Close the outer end of a greased bearing that sits in an iron ear. Dust must stay out and grease in, and the bearing's outer ring must not wander.

Take the ear's outer face as zero, outward positive. The face is machined over 122 mm diameter and has four M6 threads, 14 mm deep, on a 107 mm circle. The bore is 90 mm. The outer ring's face lies at −7 mm and needs 0.5 mm of float. Inside, a rocking 60 mm collar reaches +1 mm, and on it a 24 mm screw head reaches +17 mm. Neither may touch.

The cap carries no steady load, only knocks and the odd sideways push of the bearing. It stands in the open in a dusty hall. Quantity: 3,000 a year.

With no steady load, the cap can be aluminium, turned from bar on both sides and drilled. It cuts quickly and doesn't rust where its paint is knocked.

A spigot 0.04 mm smaller than the bore centres it and reaches to −6.5 mm. That leaves the outer ring its 0.5 mm of float and no more. The spigot is bored to 78 mm, which clears the 60 mm collar by 9 mm all round.

The 8 mm flange covers the whole 122 mm face and takes four M6 screws. Inside them the cap rises as a cone to +23 mm. Its hollow follows the collar and the screw head, and ends at +19 mm, 2 mm above the head. The top is 4 mm thick and the cone 7 to 8 mm, enough for knocks.

The part in CadQuery (millimetres):

```python
"""Pivot cap."""

import cadquery as cq

CLEAR = {3: 3.4, 4: 4.5, 5: 5.5, 6: 6.6, 8: 9, 10: 11, 12: 13.5, 16: 17.5, 20: 22, 24: 26}

PLAY = 0.04
FLOAT = 0.5
EAR_OUT = 237
PIVOT_BEARING = 90
PIVOT_BEARING_W = 23
PIVOT_BEARING_AT = 207
PIVOT_CAP = 122

PIVOT_COLLAR = PIVOT_BEARING_AT + PIVOT_BEARING_W

spigot_r = (PIVOT_BEARING - PLAY) / 2
spigot_end = PIVOT_COLLAR - EAR_OUT + FLOAT

PIVOT_LID = [
    (0, 19),
    (18, 19),
    (39, 3),
    (39, spigot_end),
    (spigot_r - 1, spigot_end),
    (spigot_r, spigot_end + 1),
    (spigot_r, 0),
    (PIVOT_CAP / 2, 0),
    (PIVOT_CAP / 2, 8 - 1),
    (PIVOT_CAP / 2 - 1, 8),
    (44, 8),
    (26, 23),
    (0, 23),
]

lid = (
    cq.Workplane("XZ")
    .polyline(PIVOT_LID)
    .close()
    .revolve(360, (0, 0), (0, 1))
    .faces(">Z")
    .edges()
    .fillet(4)
)

PIVOT_LID_HOLES = (
    cq.Workplane("XY")
    .polarArray(107 / 2, 45, 360, 4)
    .circle(CLEAR[6] / 2)
    .extrude(8)
)

result = lid.cut(PIVOT_LID_HOLES)
```
